Pesticide is to be thrown into fine droplets by a disc spinning at 6,500 to 14,000 rpm under a spray drone, driven by a motor rated 0.063 N m. Six spouts pour 2.5 L/min straight down on a radius of 11.7 mm, and their ends are 13.5 mm above the lower end of the disc's seat on the shaft; that seat is 4 mm in diameter, flatted to 3.5 mm, and 11 mm long between a 5 mm shoulder above and an M3 locknut below. The spray must leave as an even, full ring beneath a shroud whose rim is 84 mm across and 10 mm above the same lower end, and 800 discs are needed yearly.

Torque limits the diameter. Liquid leaving at 31 mm radius asks 0.0417 kg/s × 1,466 rad/s × 0.031² = 0.059 N m, just under the motor's 0.063. The disc is therefore 64 mm across, with ribs that end at 31 mm.

Six separate jets would give a streaky ring. They land instead in a well with a flat floor of 15 mm radius. The liquid spreads there, climbs the sloping side as a film and reaches all 24 ribs at 23 mm radius. The ribs, 1.2 mm wide and 1.6 mm high, carry it to the edge, which passes below the shroud.

I mould the disc in acetal, which is light, takes up little water and holds its size. The wall is 2 mm, and 1.8 mm square to the well's sloping side. An 11.15 mm hub fills the 11 mm seat between shoulder and nut, and its flatted bore drives the disc without a key. The bore tapers slightly so that the core draws. The hub is longer than the seat because the nut stops on the seat's end: it wouldn't squeeze a hub of just 11 mm, and one moulded 0.05 mm short of that would be loose by as much. Held within 0.05 mm, the hub is 11.1 to 11.2 mm long, and the nut nips it by 0.1 to 0.2 mm.

CAD program (build123d, mm):

```python
"""Spray disc."""

from functools import cache
from build123d import *

BASE = (Align.CENTER, Align.CENTER, Align.MIN)
DISC_D = 64
DISC_T = 2
DISC_HUB = (9, 11.15)  # diameter and length: 0.15 longer than the shaft's seat, so that the nut nips it
DISC_RIBS = 24
DISC_FLAT = 1.5
DISC_FLOOR, DISC_WELL, DISC_DISH = 15, 23, 4  # the well: its radius at the floor and at the ribs, and its depth


def outline(points, plane=Plane.XY, radius=0, hollows=(), hollow_radius=0):
    """A closed outline with rounded corners; those listed as hollows take the cutter's radius."""
    with BuildSketch(plane) as sketch:
        with BuildLine():
            Polyline(*points, close=True)
        make_face()
        if radius:
            for corner in points:
                fillet(sketch.vertices().sort_by_distance(corner)[0], hollow_radius if corner in hollows else radius)
    return sketch.sketch


def half_section(points):
    """The section of a round piece, from (radius, z) points."""
    return outline(points, Plane.XZ)


def flatted(d):
    with BuildSketch() as section:
        Circle(d / 2)
        with Locations((DISC_FLAT + (d - 4) / 2, 0)):
            Rectangle(d, d, align=(Align.MIN, Align.CENTER), mode=Mode.SUBTRACT)
    return section.sketch


DISC_UNDERSIDE = [(0, 0), (DISC_FLOOR, 0), (DISC_WELL, DISC_DISH), (DISC_D / 2, DISC_DISH)]


@cache
def make_spray_disc():
    with BuildPart() as disc:
        revolve(half_section(DISC_UNDERSIDE + [(r, z + DISC_T) for r, z in DISC_UNDERSIDE[::-1]]), Axis.Z)
        Cone(DISC_HUB[0] / 2, DISC_HUB[0] / 2 - 0.3, DISC_HUB[1], align=BASE)
        with BuildSketch(Plane.XY.offset(DISC_DISH + DISC_T)):
            with PolarLocations((DISC_WELL + DISC_D / 2 - 1) / 2, DISC_RIBS):
                Rectangle(DISC_D / 2 - 1 - DISC_WELL, 1.2)
        extrude(amount=1.6)
        extrude(flatted(4.05), DISC_HUB[1], taper=-0.6, mode=Mode.SUBTRACT)
    return disc.part


result = make_spray_disc()
```
